- Joins a spring-driven slide to the drive link of a satellite release mechanism, and keeps the slide from turning. Also the handle for cocking it by hand.
- Datum: link pivot on the slide's axis; x along the slide's release motion, y back, z up.
- Slide: 5.96 mm rod, arrives from +x, its end at x = 7, with an M3 cross thread at x = 11.
- Drive link: 5 mm tongue centred at y = 1.5, eye radius 5.2, leaves toward -x. Pivot: shoulder screw 4 x 10, M3, from behind.
- A 10 mm round bar runs along x at y = -0.5, z = 17.1, and sinks up to 3.2 mm in use. It is the only guide against turning.
- Travel 18 mm, up to 22 at the stop. There the part must stay inside a plate edge of radius 38 about (5, 16.4).
- Spring 74 N, hand 80 N, shock at the stop.
- Vacuum. 30 a year.

One block has to hold the rod, fork round the link and straddle the bar, so it is milled from 420 stainless on a carrier, and blackened. It measures 20.8 x 17.2 x 21.5 mm, enough for fingers to push.

The link's slot is 5.4 mm wide, 0.2 mm a side over the tongue. The slide enters a 6 mm bore and is held by a cross screw.

The channel above is 10.6 mm wide. Its floor at z = 8.4 stays 0.5 mm under the bar at its lowest. Two M3 holes in the rear cheek open into the channel at z = 12. M3 x 4 screws, seated on their heads, stand 0.1 mm into it and leave 0.2 mm to the bar at its lowest. They take up no play while the bar is up: its underside is then at z = 12.1, and only the cheeks' top edges guide, with 0.4 mm a side. Never set longer screws against the raised bar: as it sinks, its side moves back by over 1 mm at their tips, and would jam the release.

The inner front corner is cut off by 5 mm. Left square, it would lie 39.6 mm from the plate edge's centre at 22 mm of travel, and hit the 38 mm edge. Cut, it clears by 1.3 mm.

CAD program (CadQuery, mm):

```python
"""Clevis. Built about the pivot on the slide's axis; the constants count from the product's origin, where the pivot lies at (-43, 247, 12). Its cheeks straddle the round bar and keep the slide from turning."""

import cadquery as cq

GROOVE_Z = 20.4
CRANK_BACK = 243.5
LINK_D = 10
SHOULDER_HOLE = 4.1
CLOSE_HOLE = 3.1
CROSS_Y = CRANK_BACK + 3
DRIVE_Y = CRANK_BACK + 5
CLEVIS_PIN_X, CLEVIS_SCREW_X = -43, -32
CLEVIS_X, CLEVIS_Y, CLEVIS_Z = (-50, -29.2), (238.5, 255.7), (6.5, 28)
CLEVIS_SHOULDER, CLEVIS_HEEL, CLEVIS_CORNER = (3, 10), 3, 5
GUIDE_SCREWS = [(-46.5, 24), (-35, 24)]  # x and z from the product's origin; their tips are beside the round bar once it has sunk
CLEVIS_SLOT_W, CLEVIS_CHANNEL_W, CLEVIS_BORE_L = 5.4, 10.6, 9
SLIDE_Y = 247
SLIDE_Z = 12
SLIDE_BORE = 6

x0, x1 = [x - CLEVIS_PIN_X for x in CLEVIS_X]
y0, y1 = [y - SLIDE_Y for y in CLEVIS_Y]
z0, z1 = [z - SLIDE_Z for z in CLEVIS_Z]

slot = (
    cq.Workplane("XY")
    .center(x0, DRIVE_Y - SLIDE_Y)
    .slot2D(2 * (LINK_D / 2 - x0) + CLEVIS_SLOT_W, CLEVIS_SLOT_W)
    .extrude(CLEVIS_Z[1], both=True)
)
corner = (
    cq.Workplane("XY")
    .polyline([(x1 - CLEVIS_CORNER, y0), (x1, y0), (x1, y0 + CLEVIS_CORNER)])
    .close()
    .extrude(CLEVIS_Z[1], both=True)
)
channel = (
    cq.Workplane("XY", origin=(0, CROSS_Y - SLIDE_Y, GROOVE_Z - SLIDE_Z))
    .box(2 * x1, CLEVIS_CHANNEL_W, LINK_D, centered=(True, True, False))
)
bore_end = x1 - CLEVIS_BORE_L
bore = (
    cq.Workplane("XY")
    .polyline([
        (x1, 0),
        (x1, SLIDE_BORE / 2),
        (bore_end, SLIDE_BORE / 2),
        (bore_end - 0.3 * SLIDE_BORE, 0),  # the drill's point breaks into the slot
    ])
    .close()
    .revolve(360, (0, 0, 0), (1, 0, 0))
)

clevis = (
    cq.Workplane("XZ", origin=(0, y1, 0))
    .polyline([
        (x0, z1),
        (x0, z0 + CLEVIS_HEEL),
        (x0 + CLEVIS_HEEL, z0),
        (x1, z0),
        (x1, z1 - CLEVIS_SHOULDER[1]),
        (x1 - CLEVIS_SHOULDER[0], z1),
    ])
    .close()
    .extrude(y1 - y0)
    .cut(slot)
    .cut(corner)
    .cut(channel)
    .cut(bore)
    .pushPoints([(0, 0)])
    .circle(3 / 2)  # M3
    .cutBlind(y1 - y0)
    .pushPoints([(0, 0)])
    .circle(SHOULDER_HOLE / 2)
    .cutBlind(CLEVIS_Y[1] - DRIVE_Y)
    .pushPoints([(CLEVIS_SCREW_X - CLEVIS_PIN_X, 0)])
    .circle(CLOSE_HOLE / 2)
    .cutBlind(y1 - y0)
    .pushPoints([(x - CLEVIS_PIN_X, z - SLIDE_Z) for x, z in GUIDE_SCREWS])
    .circle(3 / 2)  # M3
    .cutBlind(CLEVIS_Y[1] - CROSS_Y)
)

result = clevis
```
